The battery of a delivery robot is changed from underneath, and this piece carries it and closes the opening. Take the underside of the chassis as z = 0 and the opening's centre as origin.

The chassis is 10 mm thick. Its opening measures 186 mm in x and 182 mm in y, with M5 threads beside it at (±101, ±52). The pack is 140 mm in x, 170 in y and 135 high, weighs 5 kg and stands at z = 0; its lower edges are rounded by 3 mm. A hold-down strap with 3.4 mm holes at (±84, ±15) is screwed to your piece from above. Steps in the floor shake the pack with up to 3 g, or 150 N. Nothing may hang more than 9 mm below the chassis, screw heads included. Indoor air, some wet floors. Yearly need: 3,000.

A flat plate under the opening carries the pack, and two upturned lips stop it sliding lengthwise. The plate is 218 mm wide, so 16 mm on each side bears against the chassis beyond the opening.

It is 3 mm steel S235, laser-cut, folded and zinc plated. Taken as a 163 mm wide strip between screws 202 mm apart, with 150 N in the middle, it sees 31 MPa. The thickness also gives six turns of M3 thread for the strap, so no nuts hang below. With M5 button heads it reaches under 6 mm below the chassis.

The lips rise 17 mm above the plate. Their inner faces leave the pack 1 mm at each end, and their outer faces clear the opening by 2 mm, so the loaded tray lifts straight in. The inner bend radius of 3 mm matches the pack's rounded edge. The tray as drawn does not close the opening, as the brief asks: a 2 mm slot stays open outside each lip, and a gap of 6 x 9.5 mm at each corner. To close it, the plate must run on flat to a length of 198 mm, 8 mm past the opening at each end, and the lips must become separate strips in the same place, tabbed through the plate and welded flush from below before plating.

CAD program (OpenSCAD, mm):

```openscad
// Battery tray. z = 0 is the underside of its plate, 3 mm below the chassis's underside.

$fn = 96;

CLEAR_5 = 5.5;
TRAY_T = 3;
BATTERY_L = 170;
HATCH_X = 93;
TRAY_X = 109;
TRAY_SCREW = [101, 52];
STRAP_SCREW = [84, 15];
LIP_TOP = 20;
eps = 0.01;

lip_y = BATTERY_L / 2 + 1 + TRAY_T / 2;  // to the middle of the lip's sheet
lip_x = HATCH_X - 6;


function four(p) = [for (a = [-1, 1], b = [-1, 1]) [a * p[0], b * p[1]]];

module rounded_rect(width, height, radius) {
    offset(r = radius)
        square([width - 2 * radius, height - 2 * radius], center = true);
}

// A rectangle from bottom to top, with its two lower corners rounded.
module trough(half_width, bottom, top, radius) {
    hull() {
        for (a = [-1, 1])
            translate([a * (half_width - radius), bottom + radius])
                circle(r = radius);
        translate([-half_width, bottom + radius])
            square([2 * half_width, top - bottom - radius]);
    }
}

// The section of folded sheet; the inner radius is one thickness.
module folded() {
    difference() {
        trough(lip_y + TRAY_T / 2, 0, LIP_TOP, 2 * TRAY_T);
        trough(lip_y - TRAY_T / 2, TRAY_T, LIP_TOP + eps, TRAY_T);
    }
}

module holes(points, diameter) {
    for (p = points)
        translate([p[0], p[1], -eps])
            cylinder(d = diameter, h = TRAY_T + 2 * eps);
}


difference() {
    union() {
        rotate([90, 0, 90])
            linear_extrude(height = 2 * lip_x, center = true)
                folded();
        linear_extrude(height = TRAY_T)
            rounded_rect(2 * TRAY_X, 2 * (lip_y - 6), 8);
    }
    holes(four(TRAY_SCREW), CLEAR_5);
    holes(four(STRAP_SCREW), 3);  // M3
}
```
